A wheel bearing's inner ring and 19 tapered rollers need a cage that spaces the rollers and keeps the set together when the outer ring is off. Sizes are in mm; z runs from the inner ring's front face.

- Rollers: 11.5 long, 5.85 to 6.59 in diameter, axes at 13.45° from an apex at z −86.05, small ends 90.5 from it.
- Inner ring: front rib 38.6 across up to z 2.2; rear rib 45.5 across from z 13.4. A roller's small end must lift 1 to pass the front rib: possible in assembly, never afterwards.
- Outer raceway: 15.3° from the same apex, z 0.9 to 12.7; no contact.
- At most 1 beyond the front face. Grease must pass through.
- It carries no wheel load. Up to 120 °C.
- 500,000 a year, cheap, no hand fitting; presses pierce from the side but form only along the stroke.

With no wheel load to carry, soft DC01 sheet 1.21 mm thick is enough, and it can be bent shut round the rollers. It is drawn with the small end 3° open, pierced, coined, and closed in a die once the ring is in. Open, it lets a roller lift about 1.2 mm; closed, window play and float allow 0.5 mm.

The wall lies outside the roller axes, so each window can be narrower than its roller, by 0.5 mm over most of its length. The bars' inner edges are coined to faces 48° apart, with 0.1 mm of play a side. The coining punch can't pass the large ring, so these faces run out over the last 3 mm and the window widens there.

The wall's 14.15° keeps it 0.6 mm inside the outer raceway, or about 0.35 mm when the cage floats to one side. An inward flange stiffens the small end. Its 40.5 mm bore leaves 0.95 mm round the ring for grease, and it stands out 0.8 mm.

The model, in CadQuery:

```python
"""Cage, outer face of its flange on z = 0, so the inner ring's front face is at z 0.8. Only APEX_Z and on_cone measure z from the ring's front face."""

from math import cos, pi, radians, sin, tan
import cadquery as cq

CUP_ANGLE = 15.3  # the rollers' envelope, taken as the raceway of the mating LM67010 cup
RACE_ANGLE = 11.6
AXIS_ANGLE = (CUP_ANGLE + RACE_ANGLE) / 2  # of the rollers
ROLLER_ANGLE = (CUP_ANGLE - RACE_ANGLE) / 2  # half their taper
CONE_LENGTH = 102  # apex to large rib
WIDTH = 16.764  # ABMA 19.2
RIB_WIDTH = 2.9  # at its root; centres the rollers on the 11.811 cup at the standard's 15.875 overall width
APEX_Z = WIDTH - RIB_WIDTH - CONE_LENGTH * cos(radians(RACE_ANGLE))
ROLLERS = 19
FIRST_ROLLER = 11  # degrees from +x
ROLLER_LENGTH = 11.5
ROLLER_START = CONE_LENGTH - ROLLER_LENGTH  # apex to small end
SHEET = 1.21  # 18 gauge
CAGE_HEIGHT = 16.2
CAGE_ANGLE = 14.15  # inside of the wall
SPREAD = 3  # degrees that the wall's small end stands open until the ring is in
STANDOUT = 0.8  # flange beyond the ring's front face
FLANGE_D = 40.5
BEND_R = 1.25
WINDOW_ANGLE = 48  # between the coined faces of two bars
COIN_HEIGHT = 1.5  # these faces end so far outside the roller's axis
COIN_FOOT, COIN_LENGTH = 1.15, 10.5  # they run out to this height so far along the roller
SIDE_PLAY, END_PLAY = 0.1, 0.15  # of a roller in its window, each way
WINDOW_R = 0.4
DRAFT = 0.5  # degrees, where the coining punch passes the large ring
COIN_SLOPE = tan(radians(AXIS_ANGLE - SPREAD - DRAFT))
COIN_REACH = cq.Plane(origin=(COIN_FOOT, 0, COIN_LENGTH), normal=(1, 0, COIN_SLOPE))


def on_cone(angle, along, out=0):
    """(r, z) on the ring of the point so far along a cone from the apex, and so far outside it."""
    a = radians(angle)
    return along * sin(a) + out * cos(a), APEX_Z + along * cos(a) - out * sin(a)


def roller_radius(z):
    return (ROLLER_START + z) * tan(radians(ROLLER_ANGLE))


def wall_radius(z, spread=0):
    """Inside of the cage's wall; spread swings it open about the rim."""
    rim = (CAGE_HEIGHT - STANDOUT - APEX_Z) * tan(radians(CAGE_ANGLE))
    return rim - (CAGE_HEIGHT - z) * tan(radians(CAGE_ANGLE - spread))


def tilt(angle):
    return cq.Location((0, 0, 0), (0, 1, 0), angle)


def roller_seat(spread=0):
    """Where a roller stands in the window on +x: z along the roller from its small end, x outward."""
    rim = cq.Location((wall_radius(CAGE_HEIGHT), 0, CAGE_HEIGHT))
    r, z = on_cone(AXIS_ANGLE, ROLLER_START)
    return rim * tilt(-spread) * rim.inverse * cq.Location((r, 0, z + STANDOUT)) * tilt(AXIS_ANGLE)


def half_width(out, z, spread=0):
    """Of a window, so far outside the roller's axis and along it. Bars keep their width, so a spread window holds the pitch that closing takes."""
    half = radians(WINDOW_ANGLE / 2)
    closed, opened = ((roller_seat(s) * cq.Location((out, 0, z))).toTuple()[0][0] for s in (0, spread))
    return (roller_radius(z) + SIDE_PLAY - out * sin(half)) / cos(half) + pi * (opened - closed) / ROLLERS


def both_sides(side):
    return side + [(-y, z) for y, z in reversed(side)] + side[:1]


def window_outline(height, spread=0):
    """Of a window's square part, which meets the coined faces at that height and widens where they run out."""
    knee = COIN_LENGTH - (height - COIN_FOOT) / COIN_SLOPE
    side = (height, -END_PLAY), (height, knee), (COIN_FOOT, COIN_LENGTH), (COIN_FOOT, ROLLER_LENGTH + END_PLAY)
    return both_sides([(half_width(out, z, spread), z) for out, z in side])


def window_room(spread=0):
    """What a window takes from the wall, about its roller: coined to a slope inside, square outside."""
    ends = -END_PLAY, ROLLER_LENGTH + END_PLAY
    outlines = [
        cq.Sketch()
        .polygon(both_sides([(half_width(out, z, spread), z) for z in ends]))
        .vertices()
        .fillet(WINDOW_R)
        .moved(cq.Location((0, 0, out)))
        for out in (0, COIN_HEIGHT)
    ]
    beyond = cq.Workplane(COIN_REACH).rect(2 * ROLLER_LENGTH, 2 * ROLLER_LENGTH).extrude(ROLLER_LENGTH)
    coined = cq.Workplane("YZ").placeSketch(*outlines).loft(ruled=True).cut(beyond)

    outline = cq.Sketch().polygon(window_outline(COIN_HEIGHT, spread)).vertices("<Y or >Y").fillet(WINDOW_R)
    square = cq.Workplane("YZ").placeSketch(outline).extrude(COIN_HEIGHT + 2 * SHEET)
    return coined.union(square)


spread = 0
flange_d = FLANGE_D

window = window_room(spread).val().moved(roller_seat(spread))
windows = (
    cq.Workplane("XY")
    .polarArray(0, FIRST_ROLLER, 360, ROLLERS)
    .eachpoint(lambda loc: window.moved(loc))
)

wall, rim = SHEET / cos(radians(CAGE_ANGLE - spread)), wall_radius(CAGE_HEIGHT)
inside, outside = (wall_radius(SHEET, spread), SHEET), (wall_radius(0, spread) + wall, 0)
section = (
    cq.Sketch()
    .polygon([
        (flange_d / 2, 0),
        outside,
        (rim + wall, CAGE_HEIGHT),
        (rim, CAGE_HEIGHT),
        inside,
        (flange_d / 2, SHEET),
        (flange_d / 2, 0),
    ])
    .vertices(cq.selectors.NearestToPointSelector((*inside, 0)))
    .fillet(BEND_R)
    .reset()
    .vertices(cq.selectors.NearestToPointSelector((*outside, 0)))
    .fillet(BEND_R + SHEET)
    .reset()
)
cage = cq.Workplane("XZ").placeSketch(section).revolve(360, (0, 0, 0), (0, 1, 0)).cut(windows)

result = cage
```
